Design the insulator for the front end of a motor's stator tooth. Wire is wound straight over it, then all is potted. There are twelve a motor, so 240,000 a year.

Datum: the stack's end face, with y measured from the motor's axis.

- The tooth is 4.8 mm wide from y = 18.1 to 24; the yoke continues to 27.5. Inside y = 18.1 the tooth widens to a shoe of 7.2 mm, which ends at the bore. Teeth stand every 30°.
- In front of the stack the frame's bore is 53.5 mm, so its step covers the yoke beyond a radius of 26.75 mm.
- The stack has a locating slot, 2.4 x 1.2 mm, long side radial, at y = 24.7.
- Slot liners, 0.2 mm thick, run 1.8 mm past the stack along the tooth's flanks and must lie flat.
- The coil has 88 turns of 0.37 mm wire, up to 2.5 mm deep.
- The rotor runs in a 34 mm bore; screw heads stand 5.6 mm from the stack.

It must keep 2 mm of creepage from wire to iron, at up to 120 °C, and resist the wire's pull during winding.

Hot wire pressing on thin walls asks for a stiff, heat-resistant resin. At 240,000 a year, that means moulded PPS-GF40.

The bridge is exactly as wide as the tooth, 4.8 mm, so the liners run on over its flanks without a step. It is 2.3 mm high with 0.5 mm radii on top. The flat flank therefore ends at 1.8 mm, where the liner ends, and the wire turns over a round edge. A pocket underneath keeps the bridge from being a thick lump.

Two guides, 0.9 mm thick, hold the turns. They stand 4.8 mm high, level with a coil 2.5 mm deep, and 0.8 mm below the screw heads. The inner one is 8.4 mm wide and the outer 12.4 mm, so neighbours at 30° do not touch. The inner guide starts at y = 17.2, clear of the rotor's bore.

A peg of 2.3 x 1.1 mm enters the slot by 1.5 mm. A foot reaches out over the yoke to y = 26.1 and backs the outer guide against the turns.

The part in FreeCAD (millimetres):

```python
"""Tooth insulator."""

import math

import FreeCAD as App
import Part
from FreeCAD import Vector

MOULD_DRAFT = 0.6
YOKE_Y, TOOTH_W = 24, 4.8
SHOE_Y = 18.1
PEG_Y, PEG_L, PEG_W, PEG_H = 24.7, 2.4, 1.2, 1.5
LINER_T = 0.2
LINER_LAP = 1.8  # past each end of the stack, over the insulator: 2 of creepage from wire to iron
COIL_Y0 = SHOE_Y + LINER_T
COIL_TIERS = ((COIL_Y0, 2.15), (19.8, 2.5))  # start and depth: six layers of 13 turns and a seventh of 10
BRIDGE_R = 0.5
BRIDGE_H = LINER_LAP + BRIDGE_R
BRIDGE_POCKET = (2.6, 3.6, 1.3)
GUIDE_T, OUTER_GUIDE_W, INNER_GUIDE_W = 0.9, 12.4, 8.4
GUIDE_H = BRIDGE_H + COIL_TIERS[-1][1]
FOOT_W, FOOT_H, FOOT_Y = 4, 1, 26.1


def low_box(length, width, height, y):
    """A box that stands on z = 0, centred on (0, y)."""
    return Part.makeBox(length, width, height, Vector(-length / 2, y - width / 2, 0))


def drafted_block(length, width, height, y, z):
    """A block that stands on (0, y, z) and narrows upwards by the mould's draft."""
    inset = height * math.tan(math.radians(MOULD_DRAFT))
    x, t = length / 2, width / 2
    block = Part.makeWedge(-x, 0, -t, -t + inset, -x + inset, x, height, t, t - inset, x - inset)
    block.Placement = App.Placement(Vector(0, y, z), App.Rotation(Vector(1, 0, 0), 90))
    return block


def make_peg():
    r = (PEG_W - 0.1) / 2
    y0 = PEG_Y - (PEG_L - 0.1) / 2 + r
    y1 = PEG_Y + (PEG_L - 0.1) / 2 - r
    outline = Part.Wire([
        Part.LineSegment(Vector(r, y0, 0), Vector(r, y1, 0)).toShape(),
        Part.Arc(Vector(r, y1, 0), Vector(0, y1 + r, 0), Vector(-r, y1, 0)).toShape(),
        Part.LineSegment(Vector(-r, y1, 0), Vector(-r, y0, 0)).toShape(),
        Part.Arc(Vector(-r, y0, 0), Vector(0, y0 - r, 0), Vector(r, y0, 0)).toShape(),
    ])
    return Part.Face(outline).extrude(Vector(0, 0, -PEG_H))


def end_cap(inner_guide_h):
    """An insulator's bridge and guides lie flush with the slot's walls, so that the liners run on over them."""
    middle = (SHOE_Y + YOKE_Y) / 2
    bridge = low_box(TOOTH_W, YOKE_Y - SHOE_Y, BRIDGE_H, middle)
    top_edges = [
        e for e in bridge.Edges
        if abs(e.CenterOfMass.z - BRIDGE_H) < 1e-4 and abs(abs(e.CenterOfMass.x) - TOOTH_W / 2) < 1e-4
    ]
    bridge = bridge.makeFillet(BRIDGE_R, top_edges)
    bridge = bridge.cut(low_box(*BRIDGE_POCKET, middle))

    parts = []
    for y, wide, high in ((YOKE_Y + GUIDE_T / 2, OUTER_GUIDE_W, GUIDE_H), (SHOE_Y - GUIDE_T / 2, INNER_GUIDE_W, inner_guide_h)):
        parts.append(low_box(wide, GUIDE_T, BRIDGE_H, y))
        parts.append(drafted_block(wide, GUIDE_T, high - BRIDGE_H, y, BRIDGE_H))
    parts.append(low_box(FOOT_W, FOOT_Y - YOKE_Y, FOOT_H, (YOKE_Y + FOOT_Y) / 2))
    parts.append(make_peg())
    return bridge.multiFuse(parts).removeSplitter()


def make_insulator():
    return end_cap(GUIDE_H)


result = make_insulator()
Part.show(result)
```
